Close the outer end of a greased road wheel on a tracked underwater robot, and keep its outer bearing in place. Measure from the hub's outer face, inward and outward.

- The hub's mouth has a 54 mm bore, 9.5 deep.
- Behind it sits a bearing with a 52 mm outer ring, whose face is 12 inside.
- The hub has four M5 threads on a 88 mm circle.
- The axle's end washer, 32 mm across, and its screw reach out level with the hub's face and stand still while the wheel turns.
- The wheel's rim stands 30 further out than the hub's face and is 160 across inside. The belt's edge is 48 out.

It sees 1 bar of dirty water outside, grease inside, and stones. Six wheels a robot make 36 a year.

The cap seals, holds a bearing ring and clears a standing axle end, all on one axis, so it is turned from 6061-T6 bar, then drilled and anodised.

Its nose is 51.8 across and ends 11.8 inside the hub's face. That leaves the bearing's outer ring 0.2 of end play, so the cap seats on the hub and not on the bearing. Behind the nose a 53.9 land fits the hub's mouth and carries the groove for a 2 mm O-ring. A short cone leads it in.

A 40 mm hollow clears the 32 mm washer by 4 all round, and a 6 mm wall closes it. The flange is 105 across and 32 thick. It takes up the depth of the wheel's recess, which leaves less of a pocket for stones, and it stays 16 inside the belt's edge. Four 5.5 holes take the M5 screws.

CAD program (FreeCAD, mm):

```python
"""Road wheel cap."""

import math
import FreeCAD as App
import Part
from FreeCAD import Vector

CLEAR = {3: 3.4, 4: 4.5, 5: 5.5, 6: 6.6, 8: 9, 10: 11, 12: 13.5, 16: 18}
ROAD_CAP_D = 105
ROAD_CAP_PCD = 88
ROAD_CAP_T = 32
ROAD_MOUTH = 54
ROAD_LAND = 9
CAP_WALL = 6
BEARING_D = 52
HUB_LIP = 12
END_PLAY = 0.2


def polar(r, angle, about=(0, 0)):
    return about[0] + r * math.cos(math.radians(angle)), about[1] + r * math.sin(math.radians(angle))


def ring(pcd, count, start=0):
    return [polar(pcd / 2, start + 360 * k / count) for k in range(count)]


def section(*points):
    """Half a turned section, as (radius, z) or (radius, z, chamfer)."""
    cut = []
    for before, point, after in zip(points[-1:] + points[:-1], points, points[1:] + points[:1]):
        here = Vector(point[0], 0, point[1])
        if len(point) > 2:
            cut += [here + (Vector(p[0], 0, p[1]) - here).normalize() * point[2] for p in (before, after)]
        else:
            cut.append(here)
    return Part.Face(Part.makePolygon(cut + cut[:1]))


def groove(radius, z, cord):
    """The groove of a radial O-ring in a spigot, going up: it squeezes the ring by a fifth."""
    floor, half = radius - round(0.77 * cord, 1), round(0.67 * cord, 1)
    return (radius, z - half), (floor, z - half), (floor, z + half), (radius, z + half)


def holes(shape, points, d):
    """Through holes along z."""
    return shape.cut([Part.makeCylinder(d / 2, 800, Vector(x, y, -400)) for x, y in points])


d = ROAD_CAP_D
thick = ROAD_CAP_T
spigot = HUB_LIP - END_PLAY
pcd = ROAD_CAP_PCD
mouth = ROAD_MOUTH
land = ROAD_LAND
cord = 2

r, wide = BEARING_D / 2 - 0.1, mouth / 2 - 0.05
lead_in = (wide, -land, 1) if wide > r + 2 else (wide, 1.5 - land)
profile = section(
    (20, -spigot),
    (r, -spigot, 0.8),
    (r, -land),
    lead_in,
    *groove(wide, -5, cord),
    (wide, 0),
    (d / 2, 0, 0.5),
    (d / 2, thick, 1.5),
    (0, thick),
    (0, thick - CAP_WALL),
    (20, thick - CAP_WALL),
)
part = profile.revolve(Vector(0, 0, 0), Vector(0, 0, 1), 360)
part = holes(part, ring(pcd, 4, 20), CLEAR[5])

result = part
Part.show(result)
```
